Rain gets under the covers of a robot's equipment box unless its long inner rim is sealed. Please design that seal; we fit 300 a year.

The rim is a flat flange 22 mm wide, measured from the wall's outer face (x = 0). The first 3 mm are taken by the bend. It runs straight from the front wall (y = 0) to the top of the sloping rear wall at y = 943. Screwed-down covers lie parallel to it, 2 mm above. Sealing strips across the box end at x = 21. Two of them, at y = 470 and 680, lie under the seams where covers meet with an open gap of 1.5 mm.

The covers come off for service and must seal again. The box is vented elsewhere, so there is no pressure, only rain and spray.

Only rain has to be kept out, so a soft strip is enough: closed-cell EPDM foam, which doesn't soak up water. It is cut to length from stock strip and glued to the rim, so it stays put when a cover is lifted.

The strip is 3 mm thick. In the 2 mm gap it is squeezed by a third, which takes up waviness in folded sheet without bowing the covers between screws. It is 16 mm wide and lies from x = 6 to 22, clear of the bend and flush with the flange's edge, which guides it while it is glued. At 938 mm long it starts 4 mm behind the front wall's face and stops just short of the rear slope.

The strips across the box end at x = 21, so this one presses 1 mm into them. Glued 2 mm further out, it would leave 1 mm open to them. Two of these joints lie right under the gaps between covers, where nothing presses the foam down, so rain could run through them. The model below draws only the rim strip, not the cross strips. Whether the squeezed foam closes all these joints has to be seen in a spray test.

The part in CadQuery (millimetres):

```python
"""Left rim gasket. Closed-cell EPDM foam keeps rain out under the covers; the boxes breathe and drain at louvres and skirts.

The origin is the middle of the strip's front end, on the rim: x = 14, y = 4 from the wall's outer face and the front wall.
The inner edge is flush with the rim's, and presses 1 mm into the strips across the box.
"""

import math
import cadquery as cq

LEFT, RIGHT = 1, -1
SIDES = (LEFT, RIGHT)
COVER = 2
LENGTH = 1540
BOX_FRONT = {LEFT: 565, RIGHT: 295}
BOX_H = 182
ROOF = BOX_H - COVER
GASKET_T, GASKET_W, GASKET_GAP = 3, 16, 2  # the foam is squeezed by a third
WALL_H = ROOF - GASKET_GAP
CREASE_H, LEAN = 70, 17


def tan(degrees):
    return math.tan(math.radians(degrees))


def rear_y(h):
    """The inside of the leaning rear wall at this height."""
    return LENGTH - (h - CREASE_H) * tan(LEAN)


SLOPE_TOP = WALL_H - 6
RIM_GASKET_L = {side: round(rear_y(SLOPE_TOP)) - BOX_FRONT[side] - 6 for side in SIDES}
length = RIM_GASKET_L[LEFT]

gasket = cq.Workplane("XY").box(GASKET_W, length, GASKET_T, centered=(True, False, False))

result = gasket
```
